Design the lever that presses a soft pad on an apple; a hand has three, so 1,500 a year. Stations run rearward from the collar's front face, radii from the hand's axis.

It swings 6° inward and 14° outward on a 2.5 mm pin at station 5.5, radius 15.8, in a collar window 6.6 mm long and 10.4 mm wide. Below the pin lies a slot 14.8 mm wide with its floor at radius 9.4. The tail carries a 7 × 3 mm roller on a 3 × 12 mm pin at station 26.5, radius 17.3, and runs in a track 9.4 mm wide. The pin's ends stand out into a T-slot 13 mm wide, which draws the lever open.

The pad needs backing from station −131 to −58.5, at radius 23 at the tip, 40 at −86 and 27 at −64. It takes 8.7 N at station −93. If the lever catches a branch, the root sees 3.4 N m. Stay within radius 60 in this position. It gets rain, juice and washing.

Curved both ways and needed 1,500 times a year, the lever is injection moulded. PBT-GF30 takes up hardly any water, so its bores and stiffness hold in the wet.

A flange of about 1.7 mm backs the pad. Alone it would bend far too easily, so a rib stands on it, 4.2 mm thick at its root and 9.5 mm high at station −89. A groove 2 mm deep under the rib avoids a thick lump and keys the pad.

Toward the pin the rib runs out and the moment peaks. There the arch is filled from below and deepened by a 0.4 mm keel. The eye is about 9.7 mm wide at its foot, so the window guides it sideways, and a 1.8 mm fillet eases its front. Its bore is 2.55 mm for a free pin. The tail's fork takes the roller, whose pin is pressed into 2.98 mm. The root is estimated at 112 MPa on a branch, against 135 MPa; that needs a test.

CAD program (CadQuery, mm):

```python
"""Finger."""

import math
import cadquery as cq

PIN_GRIP = 0.02  # holes for pressed pins are reamed so much under
FINGER_ROWS = [  # station; radii of the underside, the top of the flange and the top of the rib's fillet
    (-138, 19.5, 21.2, 23.9), (-131, 23.1, 24.8, 27.7), (-119, 29.3, 31.0, 34.0), (-109, 34.0, 35.7, 38.6),
    (-100, 37.5, 39.2, 41.9), (-92, 39.6, 41.3, 43.9), (-86, 40.3, 42.0, 44.4), (-82, 39.4, 41.2, 43.7),
    (-78, 36.4, 38.3, 41.2), (-72.5, 32.0, 33.9, 36.8), (-64, 27.0, 28.7, 31.1), (-54, 22.9, 24.5, 26.7),
    (-43, 19.4, 21.0, 23.2), (-30.5, 15.9, 17.5, 19.5), (-18, 13.5, 14.8, 17.0), (-8, 12.0, 14.2, 16.4),
    (0, 10.4, 14.6, 16.4), (8, 9.0, 14.7, 16.4), (14, 8.5, 14.7, 16.4)]
UNDERSIDE, FLANGE, FILLET = 1, 2, 3
RIB_CREST = [(-131.3, 25.2), (-130, 29.8), (-128.3, 33.2), (-125.5, 36.2), (-118, 41), (-107, 46.5), (-95, 50.5), (-89, 51.2),
             (-83, 50.1), (-78.4, 47.4), (-74, 43.5), (-69.4, 38.8), (-62, 33.4), (-51, 28.2), (-39, 24), (-26, 20.1),
             (-13, 16.8), (-6, 15.4), (2, 14)]
RIB_FOOT, RIB_ROOT, RIB_DRAFT, RIB_STEP, RIB_BLEND = 4.3, 2.1, 2, 3, 0.4  # half widths at the foot and the top of the fillet
TIP_X, HEAD_HALF, SHANK_HALF, ROOT_HALF, TAIL_HALF = -131, 6.8, 7.3, 6.4, 4.6
HEAD_END, SHANK_START, SHANK_END, ROOT_START, ROOT_END, TAIL_START = -76, -66, -18, -13, 7.5, 10
FINGER_BASE, FINGER_DRAFT = 5, 1  # the level at which the half widths hold
ROOT_UNDER, SPINE_TOP, SPINE_END = 10.5, 16.8, 12  # the spine stiffens the tail behind the eye
ROOT_FILL, ROOT_GROOVE_END = [(-23, 14.8), (-15, 11.2), (-9, ROOT_UNDER)], -6  # where the rib runs out the arch is filled, but for a groove
KEEL_START, KEEL_END, KEEL_HALF, KEEL_DEPTH, KEEL_SLOPE = -8, 6, 5.8, 0.4, 20  # deepens the root ahead of the eye
GROOVE_START, GROOVE_END, GROOVE_W, GROOVE_DEPTH = -126, -63, 2.4, 2  # cores the rib's root and keys the pad
CORING_START, CORING_END, CORING_W, CORING_TOP = 5.5, 11, 2, 13  # cores eye and spine from below
PIVOT_X = 5.5
PIVOT_R = 15.8
EYE_BORE = 2.55
EYE_R = 2.4
EYE_HALF = 4.9
EYE_FILLET = 0.6
EYE_BLEND, EYE_BLEND_HALF, BLEND_SINK, NECK_FILLET = 1.8, 4, 0.01, 3  # fillets at the eye's foot, between the window's corners, and at the tail's neck
ROLLER_X, ROLLER_R, CHEEK_R, FORK_W = 26.5, 17.3, 2.9, 3.3
CHEEK_BORE = 3 - PIN_GRIP
TAIL_BACK = [(SPINE_END, SPINE_TOP), (16.5, 16.4), (22.4, 17.2)]
TAIL_BELLY = [(KEEL_END, ROOT_UNDER), (10, 11.5), (14, 12.2), (19.4, 12.2), (23, 13.8), (27.6, 14.5), (29.8, 16.7)]


def polar(r, angle, centre=(0, 0)):
    return centre[0] + r * math.cos(math.radians(angle)), centre[1] + r * math.sin(math.radians(angle))


def column_of(column, rise=0):
    return [(row[0], row[column] + rise) for row in FINGER_ROWS]


def fine_points(column):
    curve = cq.Edge.makeSpline([cq.Vector(*point) for point in column_of(column)])
    return [(p.x, p.y) for p in curve.positions([k / 900 for k in range(901)])]


FINE_POINTS = {column: fine_points(column) for column in (FLANGE, FILLET)}


def radius_at(column, x):
    """The radius of one of the finger's surfaces at station x."""
    points = FINE_POINTS[column]
    a, b = next((a, b) for a, b in zip(points, points[1:]) if b[0] >= x)
    return a[1] + (b[1] - a[1]) * (x - a[0]) / (b[0] - a[0])


def spun(points):
    """All that lies inside a smooth profile, turned about the axis."""
    return (
        cq.Workplane("XZ")
        .spline([(x, -r) for x, r in points])
        .lineTo(points[-1][0], 0)
        .lineTo(points[0][0], 0)
        .close()
        .revolve(360, (0, 0, 0), (1, 0, 0))
    )


def rib_section(x):
    foot, root, high = math.sqrt(radius_at(FLANGE, x) ** 2 - RIB_FOOT ** 2), radius_at(FILLET, x), 11
    run, rise = RIB_FOOT - RIB_ROOT, root - foot
    toe, top = (RIB_FOOT + 0.2 * run, foot - 0.2 * rise), RIB_ROOT - high * math.tan(math.radians(RIB_DRAFT))
    middle = (RIB_FOOT - 0.5 * run, foot + 0.44 * rise)
    return (
        cq.Workplane("YZ", origin=(x, 0, 0))
        .moveTo(toe[0], foot - 4)
        .lineTo(*toe)
        .threePointArc(middle, (RIB_ROOT, root))
        .lineTo(top, root + high)
        .lineTo(-top, root + high)
        .lineTo(-RIB_ROOT, root)
        .threePointArc((-middle[0], middle[1]), (-toe[0], toe[1]))
        .lineTo(-toe[0], foot - 4)
        .close()
        .val()
    )


def eye_blend():
    """The fillet from the root's arched back up to the eye; both its ends run into the finger."""
    level = radius_at(FLANGE, PIVOT_X - EYE_R - EYE_BLEND) + EYE_BLEND - BLEND_SINK
    reach = EYE_R + EYE_BLEND - BLEND_SINK
    rise = math.degrees(math.asin((level - PIVOT_R) / reach))
    centre = (PIVOT_X - polar(reach, rise)[0], level)
    window = (
        cq.Workplane("XY", origin=(0, 0, ROOT_UNDER))
        .rect(2 * SPINE_END, 2 * EYE_BLEND_HALF)
        .extrude(10, taper=FINGER_DRAFT)
    )
    return (
        cq.Workplane("XZ")
        .moveTo(centre[0], level - EYE_BLEND)
        .threePointArc(polar(EYE_BLEND, 315 - rise / 2, centre), polar(EYE_BLEND, 360 - rise, centre))
        .lineTo(PIVOT_X, PIVOT_R)
        .lineTo(PIVOT_X, CORING_TOP)
        .lineTo(centre[0], CORING_TOP)
        .close()
        .revolve(360, (0, 0, 0), (1, 0, 0))
        .intersect(window)
    )


def finger_back():
    """The finger as its back is shaped, running on below the underside."""
    tail_end = ROLLER_X + CHEEK_R

    sections = [rib_section(x) for x in range(-135, 4, RIB_STEP)]
    rib = (
        cq.Workplane(obj=cq.Solid.makeLoft(sections))
        .intersect(spun(RIB_CREST))
        .edges()
        .filter(lambda e: e.Length() > 100 and abs(e.positionAt(0.5).y) < RIB_ROOT - 0.05)
        .fillet(RIB_BLEND)
    )

    pivot = (PIVOT_X, PIVOT_R)
    crown_end = polar(EYE_R, 177, pivot)
    flank_end = polar(1.1, 267, crown_end)
    foot_centre = polar(EYE_FILLET, 177, flank_end)
    foot_end = polar(EYE_FILLET, 277, foot_centre)
    eye_window = (
        cq.Workplane("XY", origin=(PIVOT_X, 0, ROOT_UNDER))
        .rect(2 * SPINE_END, 2 * EYE_HALF)
        .extrude(10, taper=FINGER_DRAFT)
    )
    eye = (
        cq.Workplane("XZ")
        .moveTo(*polar(EYE_R, 35, pivot))
        .threePointArc(polar(EYE_R, 106, pivot), crown_end)
        .lineTo(*flank_end)
        .threePointArc(polar(EYE_FILLET, 317, foot_centre), foot_end)
        .lineTo(foot_end[0] - 1, CORING_TOP)
        .lineTo(SPINE_END, CORING_TOP)
        .lineTo(SPINE_END, SPINE_TOP)
        .lineTo(PIVOT_X + EYE_R, SPINE_TOP)
        .close()
        .extrude(EYE_HALF + 1, both=True)
        .intersect(eye_window)
    )

    roller = (ROLLER_X, ROLLER_R)
    tail = (
        cq.Workplane("XZ")
        .moveTo(tail_end, ROLLER_R)
        .lineTo(tail_end, 0)
        .lineTo(TAIL_BACK[0][0], 0)
        .polyline(TAIL_BACK + [polar(CHEEK_R, 140, roller)], includeCurrent=True)
        .threePointArc(polar(CHEEK_R, 70, roller), (tail_end, ROLLER_R))
        .close()
        .extrude(SHANK_HALF, both=True)
    )

    side = [(TIP_X + HEAD_HALF, HEAD_HALF), (HEAD_END, HEAD_HALF), (SHANK_START, SHANK_HALF), (SHANK_END, SHANK_HALF),
            (ROOT_START, ROOT_HALF), (ROOT_END, ROOT_HALF), (TAIL_START, TAIL_HALF), (tail_end + 2, TAIL_HALF)]
    outline = (
        cq.Workplane("XY")
        .polyline([(x, -y) for x, y in side] + side[::-1])
        .threePointArc((TIP_X, 0), (side[0][0], -HEAD_HALF))
        .close()
        .val()
    )
    neck = cq.selectors.BoxSelector((TAIL_START - 1, -SHANK_HALF, -1), (TAIL_START + 1, SHANK_HALF, 1))
    sketch = cq.Sketch().face(outline).vertices(neck).fillet(NECK_FILLET).reset()
    body = cq.Workplane("XY", origin=(0, 0, FINGER_BASE)).placeSketch(sketch).extrude(50, taper=FINGER_DRAFT)

    # fork for the roller
    spread = 2 * 20 * math.tan(math.radians(FINGER_DRAFT))
    fork = (
        cq.Workplane("XY", origin=(ROLLER_X + 1.3, 0, FINGER_BASE - 1))
        .rect(10, FORK_W - 0.3)
        .workplane(offset=20)
        .rect(10 + spread, FORK_W - 0.3 + spread)
        .loft(ruled=True)
    )

    return (
        spun(column_of(FLANGE))
        .union(rib)
        .union(eye)
        .union(eye_blend())
        .union(tail)
        .intersect(body)
        .cut(fork)
    )


def finger_hollow():
    """All that lies under the finger: arched along it, grooved under rib and spine, filled and keeled at the root."""
    arch, floor, start, end = spun(column_of(UNDERSIDE)), spun(column_of(UNDERSIDE, GROOVE_DEPTH)), FINGER_ROWS[0][0], TAIL_BELLY[-1][0] + 12

    groove = (
        cq.Workplane("XY", origin=((GROOVE_START + GROOVE_END) / 2, 0, 20))
        .slot2D(GROOVE_END - GROOVE_START + GROOVE_W + 0.5, GROOVE_W + 0.5)
        .extrude(25, taper=FINGER_DRAFT)
        .intersect(floor)
    )

    inset = 2 * KEEL_DEPTH * math.tan(math.radians(90 - KEEL_SLOPE))
    keel = (
        cq.Workplane("XY", origin=((KEEL_START + KEEL_END) / 2, 0, ROOT_UNDER))
        .rect(KEEL_END - KEEL_START, 2 * KEEL_HALF)
        .workplane(offset=-KEEL_DEPTH)
        .rect(KEEL_END - KEEL_START - inset, 2 * KEEL_HALF - inset)
        .loft(ruled=True)
    )
    root_groove = (
        cq.Workplane("XY", origin=(ROOT_FILL[0][0], 0, ROOT_UNDER - 1))
        .slot2D(2 * (ROOT_GROOVE_END - ROOT_FILL[0][0]) + CORING_W, CORING_W)
        .extrude(10, taper=FINGER_DRAFT)
    )
    fill = (
        cq.Workplane("XZ")
        .polyline(ROOT_FILL + [(KEEL_END, ROOT_UNDER), (KEEL_END, SPINE_TOP)])
        .close()
        .extrude(SHANK_HALF + 1, both=True)
        .union(keel)
        .cut(root_groove)
    )

    coring = (
        cq.Workplane("XY", origin=((CORING_START + CORING_END) / 2, 0, ROOT_UNDER - 1))
        .slot2D(CORING_END - CORING_START + CORING_W, CORING_W)
        .extrude(CORING_TOP - ROOT_UNDER + 1, taper=2 * FINGER_DRAFT)
    )

    return (
        cq.Workplane("XZ")
        .polyline([(start, ROOT_UNDER)] + TAIL_BELLY + [(end, TAIL_BELLY[-1][1]), (end, -45), (start, -45)])
        .close()
        .extrude(45, both=True)
        .union(arch)
        .union(groove)
        .cut(fill)
        .union(coring)
    )


def make_finger():
    bores = (
        cq.Workplane("XZ")
        .moveTo(PIVOT_X, PIVOT_R)
        .circle(EYE_BORE / 2)
        .moveTo(ROLLER_X, ROLLER_R)
        .circle(CHEEK_BORE / 2)
        .extrude(SHANK_HALF, both=True)
    )
    return finger_back().cut(finger_hollow()).cut(bores)


result = make_finger()
```
